An operator's wired hand control needs a place on the outside of a robot cart, upright against a vertical 3 mm aluminium panel, where it can be dropped in and grabbed with one hand. The control is 200 x 62 x 28 mm with corners of 28 mm radius and back edges rounded to 3 mm, weighs 300 g, and has a 4.9 mm lead from the middle of its lower end; measured up from that end, its keys begin at 73 mm and its stop button is centred at 165 mm, and all must stay usable in place. The panel offers 150 mm of width and 210 mm of height, the cart is driven about indoors, and 50 holsters are needed a year.

The keys set the depth. A pocket 70 mm deep ends 3 mm below the lowest one and leaves the stop button free.

Printed PA12 suits 50 a year: the round-bottomed pocket, its slot and its ears come out as one piece without a tool, and nylon stands being knocked.

The walls are 3 mm, but for two spots 20 mm above the pocket's floor, where its widening leaves 1.9 mm at the sides; that is still thick enough to print. The pocket is 29 mm from back to front, for a 28 mm control, and 63 mm wide above the rounded bottom, so the control drops in easily yet leans by less than 1°. At the mouth the back wall is bevelled at 30° down to 0.8 mm, so that the control's lower edge does not catch when it is slid down the panel.

An 8 mm slot runs down the front and through the bottom. The lead passes through it sideways, so the control lifts out without threading anything.

Two ears, 6 mm thick, take M4 screws 84 mm apart. They stand outside the pocket, where a driver reaches them.

CAD program (build123d, mm):

```python
"""Holster. It lies on its panel with y up; the cable drops through the slot in its front.

y = 0 is the middle of the control's length, 100 mm above its lower end; z = 0 is the panel's face."""

import math
from collections import namedtuple
from build123d import *

TAP_DRILL = {2.5: 2.05, 3: 2.5, 4: 3.3, 5: 4.2, 6: 5, 8: 6.8, 10: 8.5}
CLEAR = {2.5: 2.7, 3: 3.4, 4: 4.5, 5: 5.5, 6: 6.6, 8: 9, 10: 11}
SINK = 2.24  # head of an ISO 10642 screw, in diameters
STICK_L = 200
STICK_W = 62
STICK_T = 28
HOLSTER_H = 70
HOLSTER_WALL = 3
HOLSTER_EDGE = 0.8
HOLSTER_SCREWS = [(-42, -50), (42, -50)]
FLIP = Rot(180, 0, 0)
CUT = Mode.SUBTRACT
Drilled = namedtuple("Drilled", "place d depth thread sink blind ream fine", defaults=(0, 0, False, False, 0))


def clearance(places, m, depth, sunk=None):
    return [Drilled(place, CLEAR[m], depth, sink=0 if sunk is None else SINK * m + 2 * sunk) for place in places]


def core_d(hole):
    return hole.d - hole.fine if hole.fine else TAP_DRILL[hole.d] if hole.thread else hole.d


def drill(holes):
    cutters = []
    for hole in holes:
        core = core_d(hole) / 2
        inward = Plane(hole.place * FLIP)
        cutters.append(Solid.make_cylinder(hole.d / 2, hole.thread or hole.depth, inward))
        if hole.blind:
            cutters += [Solid.make_cylinder(core, hole.depth, inward), Solid.make_cone(core, 0, 0.6 * core, inward.offset(hole.depth))][not hole.thread:]
        if hole.sink:
            cutters.append(Solid.make_cone(hole.sink / 2, core - 0.1, hole.sink / 2 - core + 0.1, inward))
    add(cutters, mode=CUT)


def level(points, z, down=False):
    return [Pos(x, y, z) * (FLIP if down else Location()) for x, y in points]


def block(x, y, z, mode=Mode.ADD):
    add(Solid.make_box(x[1] - x[0], y[1] - y[0], z[1] - z[0], Plane((x[0], y[0], z[0]))), mode=mode)


def plate(length, width, thickness, corner, holes=(), rounds=(), windows=()):
    """A flat piece on z = 0. rounds: x, y, diameter; windows: x, y, length, width, corner radius."""
    with BuildPart() as flat:
        with BuildSketch():
            RectangleRounded(length, width, corner)
            for x, y, d in rounds:
                with Locations((x, y)):
                    Circle(d / 2, mode=CUT)
            for x, y, a, b, r in windows:
                with Locations((x, y)):
                    RectangleRounded(a, b, r, mode=CUT)
        extrude(amount=thickness)
        if holes:
            drill(holes)
    return flat.part


mouth, depth = HOLSTER_H - STICK_L / 2, STICK_T + 1
with BuildPart() as holster:
    add(plate(STICK_W + 1 + 2 * HOLSTER_WALL, STICK_L + 2 * HOLSTER_WALL, depth + 2 * HOLSTER_WALL, 28 + HOLSTER_WALL))
    with BuildSketch():
        SlotCenterPoint((0, HOLSTER_SCREWS[1][1]), HOLSTER_SCREWS[1], 16)
    extrude(amount=2 * HOLSTER_WALL)
    add(Pos(0, 0, HOLSTER_WALL) * plate(STICK_W, STICK_L, depth, 28), mode=CUT)
    block((-STICK_W / 2 - 0.5, STICK_W / 2 + 0.5), (20 - STICK_L / 2, mouth), (HOLSTER_WALL, HOLSTER_WALL + depth), CUT)
    block((-STICK_W, STICK_W), (mouth, STICK_L), (0, 2 * depth), CUT)
    block((-4, 4), (-STICK_L, mouth), (10, 2 * depth), CUT)
    with BuildSketch(Plane.YZ):  # lead-in on the back wall
        Polygon((mouth, HOLSTER_EDGE), (mouth, HOLSTER_WALL), (mouth - (HOLSTER_WALL - HOLSTER_EDGE) / math.tan(math.radians(30)), HOLSTER_WALL), align=None)
    extrude(amount=STICK_W / 2 + 0.5, both=True, mode=CUT)
    drill(clearance(level(HOLSTER_SCREWS, 2 * HOLSTER_WALL), 4, 2 * HOLSTER_WALL))

result = holster.part
```
